- Joins a lift motor to the foot of a vertical lead screw, and takes the screw's thrust both ways: 84 N in use, 600 N at peak.
- Top: a 4.76 mm steel plate with a 17 mm hole on the axis and four 4.5 mm holes on a 44 mm circle.
- Just under the plate, two 608 bearings (22 mm outside, 7 mm wide) carry the screw. A lock nut, 15 mm over its corners, sits directly below them.
- Motor: its flange face is 60 mm below the plate, 54 mm in diameter, with a 32 mm pilot 2 mm high and four 4.5 mm holes on a 44 mm circle.
- Between them: a 19 × 25 mm coupling, its middle 22.5 mm above the motor's flange. A straight key must reach its two clamp screws.
- Room: a battery stands 30 mm from the axis.
- 150 a year.

Screw and motor must share one axis, so the part is turned: a 54 mm cylinder, 60 mm long, the same diameter as the motor's flange and 3 mm clear of the battery.

From the top, a 22 mm seat 14 mm deep takes both bearings flush with the face. Downward thrust goes from their outer rings into a 3 mm neck. Upward thrust goes into the steel plate, whose 17 mm hole covers the rings. At 600 N the neck's shear is 600 / (π × 22 × 3) = 2.9 MPa. Its 18 mm bore lets the 15 mm lock nut turn.

Below the neck, a 32 mm bore centres the motor's pilot and clears the coupling. A 24 mm window in one side, level with the coupling's middle, shows both clamp screws to a straight key. It passes between the M4 threads, four in each end and 10 mm deep.

The outside is anodised, with threads and bearing seat masked.

The model, in build123d:

```python
"""Screw housing. It stands on z = 0, the motor's flange face; the plate lies on its top, at z = 60.

FLOOR_Z (the plate's underside) and COUPLING_Z (the coupling's lower end) are heights above the ground.
"""

import math
from functools import cache
from build123d import *

FLOOR_Z = 325
BEARING_W = 7
HOUSING_D, HOUSING_L, HOUSING_PCD, HOUSING_BEARING_D, HOUSING_NECK_D, HOUSING_NECK, HOUSING_BORE, HOUSING_WINDOW = 54, 60, 44, 22, 18, 3, 32, 24  # 608 bearings
COUPLING_Z, COUPLING_L = 275, 25
LOW, HIGH = (Align.CENTER, Align.CENTER, Align.MIN), (Align.CENTER, Align.CENTER, Align.MAX)
PITCH = {3: 0.5, 4: 0.7, 5: 0.8, 6: 1, 10: 1.5}
UP = (0, 0, 1)
DOWN = (0, 0, -1)


def sin(angle):
    return math.sin(math.radians(angle))


def cos(angle):
    return math.cos(math.radians(angle))


def polar(radius, angle):
    return radius * cos(angle), radius * sin(angle)


def facing(point, way):
    """A place whose z points the given way."""
    return Plane(point, z_dir=way).location


def bore(d, depth, above=0):
    """A plain hole, down from each active place."""
    with Locations((0, 0, above)):
        Cylinder(d / 2, depth + above, align=HIGH, mode=Mode.SUBTRACT)


def tapped(size, depth, above=0):
    """A blind thread over its tap drill."""
    bore(size, depth, above)
    bore(size - PITCH[size], depth + 3 * PITCH[size])


def turning(*points):
    """A half section (radius, height) in the xz plane."""
    return Plane.XZ * Face(Wire.make_polygon(points))


HOUSING_SCREWS = [polar(HOUSING_PCD / 2, 45 + 90 * k) for k in range(4)]


def bar_ends(points, length):
    """Places on both ends of a bar that stands on z = 0."""
    return [facing((x, y, z), way) for z, way in ((0, DOWN), (length, UP)) for x, y in points]


HOUSING_ENDS = bar_ends(HOUSING_SCREWS, HOUSING_L)
HOUSING_PORT = facing((0, HOUSING_D / 2, COUPLING_Z + COUPLING_L / 2 - FLOOR_Z + HOUSING_L), (0, 1, 0))


@cache
def make_screw_housing():
    seat = HOUSING_L - 2 * BEARING_W
    with BuildPart() as housing:
        Cylinder(HOUSING_D / 2, HOUSING_L, align=LOW)
        revolve(turning((0, 0), (HOUSING_BORE / 2 + 0.5, 0), (HOUSING_BORE / 2, 0.5), (HOUSING_BORE / 2, seat - HOUSING_NECK), (HOUSING_NECK_D / 2, seat - HOUSING_NECK), (HOUSING_NECK_D / 2, seat), (HOUSING_BEARING_D / 2, seat),
                        (HOUSING_BEARING_D / 2, HOUSING_L - 0.5), (HOUSING_BEARING_D / 2 + 0.5, HOUSING_L), (0, HOUSING_L)), Axis.Z, mode=Mode.SUBTRACT)
        with Locations(*HOUSING_ENDS):
            tapped(4, 10)
        with Locations(HOUSING_PORT):  # reaches the coupling's screws
            bore(HOUSING_WINDOW, HOUSING_D / 2)
    return housing.part


result = make_screw_housing()
```
